The fixed fronts of a wardrobe are flat, dark mahogany-faced panels, 324 wide and 1,390 high, two to a wardrobe. A pale frame is let into the lower part of each. You have its upright sides, four a wardrobe or 480 a year.

The frame's outer edge is a rectangle 296 wide and 896 high, 14 mm in from both sides and from the bottom. Cross pieces of the same width close it above and below.

There is a glue joint in the panel, upright, 20 mm from the edge beside the door: solid wood on one side of it, plywood on the other. The frame has to cover it. The surface is sanded and varnished after the inlay is in, and rooms run from 35 to 65% humidity.

The joint lies 6 mm inside the frame's outer edge, so the band must be wider than that. At 8 mm it runs 2 mm past the joint. The band on the far side hides nothing but has the same width, to match.

The joint runs the panel's full height, so the frame can't hide all of it. It stays in sight for 14 mm below the frame, for 49 mm above it, where a second frame takes over, and for the last 14 mm at the top. There the solid wood and the plywood's face must match in colour and grain.

Maple veneer gives the pale colour, and 1 mm of thickness leaves something to sand when it is levelled with the panel. The strip sits in a routed recess and bridges the joint, with its grain upright like that of the solid edge beside it.

It is 896 long on the outer edge, and mitred at 45 degrees at both ends so that the cross pieces meet it on a diagonal. The inner edge is 880.

There is no left or right, so one length of sawn strip makes all four.

The part in CadQuery (millimetres):

```python
"""Lower band: the left-hand panel's outer one, in its place in the wardrobe.

x runs from the wardrobe's middle, y back from the panel's face, z up from the floor; the panel's bottom is at WAIST_Z.
"""

import cadquery as cq

WIDTH = 1150
WAIST_Z = 438
FRONT_W = 324
FRONT_X = WIDTH / 2 - FRONT_W  # inner edge of a fixed front
VENEER = 1
BAND = 8
MARGIN = 14
LOWER_FIELD = (FRONT_W - 2 * MARGIN, 896, BAND)
LOWER_Z = MARGIN + LOWER_FIELD[1] / 2


def make_strip(field, upright):
    """One mitred side of a frame; its outer edge lies along x."""
    half, band = field[upright] / 2, field[2]
    return (
        cq.Workplane("XZ")
        .polyline([(-half, 0), (half, 0), (half - band, band), (-half + band, band)])
        .close()
        .extrude(-VENEER)
    )


result = (
    make_strip(LOWER_FIELD, 1)
    .rotate((0, 0, 0), (0, 1, 0), 90)
    .translate((-(FRONT_X + FRONT_W / 2) - LOWER_FIELD[0] / 2, 0, WAIST_Z + LOWER_Z))
)
```
